This part closes the outer end of a robot's shoulder gearbox and holds the output shaft's taper roller bearing in place; 2,000 are needed a year. Measured from the gearbox's hub face, the bore is 100 mm and a 90 to 100 mm shim ring on the bearing cup lies 14 mm inside. The hollow shaft ends 4 mm inside and has a ground 68 mm track from 8 to 13.5 mm inside, while screw heads on its end reach 4 mm outside the face, within a 65 mm circle. The face has six M5 threads, 10 mm deep, on a 120 mm circle. The bearing pushes outward with up to 3 kN, and gear oil must reach neither the shaft's bore nor the outside, where cleaner splashes.

Three jobs meet here: holding the bearing, sealing the shaft and sealing the case. All are round about one axis, so the cap is turned from a sawn aluminium disc.

- A spigot of 99.92 mm enters the bore by 14 mm, and its nose presses on the shim. At 3 kN that contact sees only about 2.5 MPa.
- Inside the nose, a 90 mm seat 11 mm deep takes a standard 68 × 90 × 10 shaft seal, which runs on the ground track.
- A groove 3.5 mm wide round the spigot takes a 2.5 mm O-ring and seals the bore.
- Behind the seal an 84 mm room reaches 5 mm outside the hub face, so the screw heads turn with 1 mm to spare. The end wall is 4 mm thick.
- The 142 mm flange has six 10 mm counterbores, 5 mm deep, that sink the M5 heads. Each screw carries 500 N of the bearing's push.

The part in build123d (millimetres):

```python
"""Hub cap. z runs outward along the shaft, and the gearbox's hub face lies at z = 186."""

import math
from typing import NamedTuple
from build123d import *

class Cut(NamedTuple):
    """Like features, machined into the face that looks along `way`.
    kind: drill, tap, ream, bore (a round pocket), seat (fine bored, with a lead-in), lead-in (alone), ring (a round groove in a face),
    undercut (a groove in a bore's wall), slot (between two spots).
    inner: the diameter that is open already, or that a ring leaves standing."""
    kind: str
    way: tuple
    spots: list
    d: float
    depth: float
    inner: float = 0


def polar(r, angle, x=0, y=0):
    return x + r * math.cos(math.radians(angle)), y + r * math.sin(math.radians(angle))


def circle_of(d, count, z, start=0, x=0, y=0):
    return [(*polar(d / 2, start + 360 * k / count, x, y), z) for k in range(count)]


UP = (0, 0, 1)
LEAD_IN = 0.5
SLIP = 0.04
PITCH = {3: 0.5, 4: 0.7, 5: 0.8, 6: 1, 8: 1.25, 10: 1.5, 12: 1.5, 14: 1.5, 25: 1.5}
CORD_GROOVE = (3.5, 1.95)
HUB_FACE = 186
OUTER_CUP = 171
CUP_SHIM = 1  # ground at assembly to set the preload
CAP_NOSE, OUTER_SEAL = OUTER_CUP + CUP_SHIM, 183  # this seal keeps the oil from the shaft's bore and screws
CAP_PROFILE = [(90, CAP_NOSE), (100 - 2 * SLIP, CAP_NOSE), (100 - 2 * SLIP, HUB_FACE), (142, HUB_FACE), (142, 192), (136, 195), (0, 195), (0, 191), (84, 191),
               (84, OUTER_SEAL), (90, OUTER_SEAL)]
CAP_GROOVE = (100 - 2 * CORD_GROOVE[1], 179, 179 + CORD_GROOVE[0])
CAP_CIRCLE = 120
CAP_SCREW_SEAT = 190
CAP_CUTS = {"counterbores": Cut("bore", UP, circle_of(CAP_CIRCLE, 6, 195), 10, 195 - CAP_SCREW_SEAT),
            "screw holes": Cut("drill", UP, circle_of(CAP_CIRCLE, 6, CAP_SCREW_SEAT), 5.5, 5)}


def broken(profile):
    """A turned outline (diameter, z) as (radius, z), with its square outside corners chamfered."""
    points, out = [Vector(d / 2, z) for d, z in profile], []
    sense = sum(a.cross(b).Z for a, b in zip(points, points[1:] + points[:1]))
    for a, b, c in zip(points[-1:] + points, points, points[1:] + points[:1]):
        come, go = b - a, c - b
        if b.X > 0 and abs(come.dot(go)) < 1e-9 and abs(come.X * come.Y) < 1e-9 and come.cross(go).Z * sense > 0:
            edge = LEAD_IN if min(come.length, go.length) > 3 else 0.3
            out += [b - come.normalized() * edge, b + go.normalized() * edge]
        else:
            out.append(b)
    return [(p.X, p.Y) for p in out]


def outline(points, corner=0):
    """A closed polygon, with its corners rounded."""
    sense = sum(a[0] * b[1] - a[1] * b[0] for a, b in zip(points, [*points[1:], points[0]]))
    with BuildSketch() as shape:
        Polygon(*(points if sense > 0 else points[::-1]), align=None)
        if corner:
            fillet(shape.vertices(), corner)
    return shape.sketch


def spun(points):
    """The solid that an outline (radius, z) sweeps round z."""
    with BuildPart() as solid:
        revolve(Plane.XZ * outline(points), Axis.Z)
    return solid.part


def pilot(cut):
    """Diameter and full depth of the drill for a hole."""
    if cut.kind == "tap":
        return round(cut.d - PITCH[cut.d] + 0.01, 1), cut.depth + 2 * PITCH[cut.d]
    if cut.kind == "ream":
        return round(cut.d, 1) - (0.5 if cut.d > 13 else 0.2), cut.depth + 1
    return cut.d, cut.depth


def cutter(cut):
    """What one feature takes away, below z = 0."""
    r, deep = cut.d / 2, -cut.depth
    if cut.kind in ("bore", "ring", "undercut"):
        inner = cut.inner / 2 * (cut.kind == "ring")
        return spun([(inner, 0), (r, 0), (r, deep), (inner, deep)])
    if cut.kind in ("seat", "lead-in"):
        return spun([(0, 0), (r + LEAD_IN, 0), (r, -LEAD_IN), (r, deep), (0, deep)])
    d, depth = pilot(cut)
    step = [(r, deep), (d / 2, deep)] if d < cut.d else []
    return spun([(0, 0), (r, 0), *step, (d / 2, -depth), (0, -depth - 0.3 * d)])


def machine(*cuts):
    """Takes these features out of the part that is being built."""
    tools = []
    for cut in cuts:
        if cut.kind == "slot":
            a, b = map(Vector, cut.spots)
            with BuildSketch(Plane((a + b) / 2, b - a, cut.way)) as slot:
                SlotCenterToCenter((b - a).length, cut.d)
            extrude(slot.sketch, -cut.depth, mode=Mode.SUBTRACT)
        else:
            tool = cutter(cut)
            tools += [Plane(spot, z_dir=cut.way).location * tool for spot in cut.spots]
    if tools:
        add(tools, mode=Mode.SUBTRACT)


def turned_piece(profile, *cuts):
    with BuildPart() as piece:
        with BuildSketch(Plane.XZ):
            add(outline(broken(profile)))
        revolve(axis=Axis.Z)
        machine(*cuts)
    return piece.part


def round_groove(d, low, high):
    return Cut("ring", UP, [(0, 0, high)], d + 10, high - low, d)


result = turned_piece(CAP_PROFILE, round_groove(*CAP_GROOVE), *CAP_CUTS.values())
```
